A worm's bearing pushes outward with up to 35 kN, and this part has to stop it and close the barrel against rain and dust (IP65).

Datum is the barrel's end face. The barrel is 66 mm square there, with four M6 threads on a 53 mm square. Its bore is 52 mm, opening to 53 at the mouth. The bearing's outer ring, 52 mm across, ends 4 mm inside the face. A pack of shims, 42 x 52 mm and 0.1 to 0.9 thick, goes between that ring and our part to set the preload. The worm's shaft ends level with the outer ring and turns, so nothing may touch it. There is grease inside. Yearly need: 2,000.

The push arrives on a ring of about 48 mm and leaves through screws 37.5 mm from the centre, so the plate bends. Spread round that ring, 35 kN x 13.5 mm / 151 mm is 3.1 kN mm per mm, which makes about 190 MPa in a 10 mm plate. At 8 mm it would be close to 300, about the yield of C45. So it is 10 mm of C45, milled from sawn square bar, which needs no tool of its own, and painted.

A spigot 3.5 mm long and 51.96 mm across enters the bore and presses the shims, leaving a nominal 0.5 mm for them. It is hollow, 44 mm inside, so it bears on the outer ring only and clears the shaft.

The O-ring groove starts at 53.4 mm, just outside the bore's chamfer, and ends at 57.8, inside the screw holes. Water that creeps along the screws therefore stays outside the seal.

CAD program (FreeCAD, mm):

```python
"""End cap."""

import FreeCAD as App
import Part
from FreeCAD import Vector

LEAD_IN = 0.5  # chamfer on bores, spigots and shaft ends
SLIP = 0.04  # off the diameter of a spigot or a sliding shaft
SQUARE = 66
CORNER_R = 5
PLATE_SCREW_PITCH = 53
PLATE_SCREW_D = 6
WORM_BEARING = (25, 52, 22, 22, 18, 16)  # ISO 355 33205, for the 35 kN of thrust at holding torque
BARREL_BORE = WORM_BEARING[1]
SPIGOT_L = 3.5
SPIGOT_BORE = 44
CAP_T = 10
CAP_ORING = (54, 1.5)
GROOVE_W, GROOVE_DEPTH, GROOVE_INSET = 2.2, 1.15, 0.3  # face grooves for 1.5 cord
CLEARANCE = {3: 3.4, 4: 4.5, 5: 5.5, 6: 6.6}  # ISO 273


def square_plate(thickness):
    """The square of the barrel's ends with its four screw holes, from z = 0 up."""
    plate = Part.makeBox(SQUARE, SQUARE, thickness, Vector(-SQUARE / 2, -SQUARE / 2, 0))
    corners = [e for e in plate.Edges if abs(e.CenterOfMass.z - thickness / 2) < 0.01]
    plate = plate.makeFillet(CORNER_R, corners)
    p = PLATE_SCREW_PITCH / 2
    holes = [
        Part.makeCylinder(CLEARANCE[PLATE_SCREW_D] / 2, thickness + 2, Vector(x, y, -1))
        for x in (-p, p)
        for y in (-p, p)
    ]
    return plate.cut(holes)


def ring(bore, outside, length, z=0):
    base = Vector(0, 0, z)
    return Part.makeCylinder(outside / 2, length, base).cut(Part.makeCylinder(bore / 2, length, base))


def barrel_plate(thickness):
    """The square, the spigot that presses the cup, and the O-ring's groove."""
    spigot = ring(SPIGOT_BORE, BARREL_BORE - SLIP, SPIGOT_L, -SPIGOT_L)
    rim = [
        e for e in spigot.Edges
        if abs(e.CenterOfMass.z + SPIGOT_L) < 0.01 and e.Curve.Radius > SPIGOT_BORE / 2 + 0.01
    ]
    spigot = spigot.makeChamfer(LEAD_IN, rim)
    plate = square_plate(thickness).fuse(spigot).removeSplitter()
    groove = CAP_ORING[0] - 2 * GROOVE_INSET
    return plate.cut(ring(groove, groove + 2 * GROOVE_W, GROOVE_DEPTH))


result = barrel_plate(CAP_T)
Part.show(result)
```
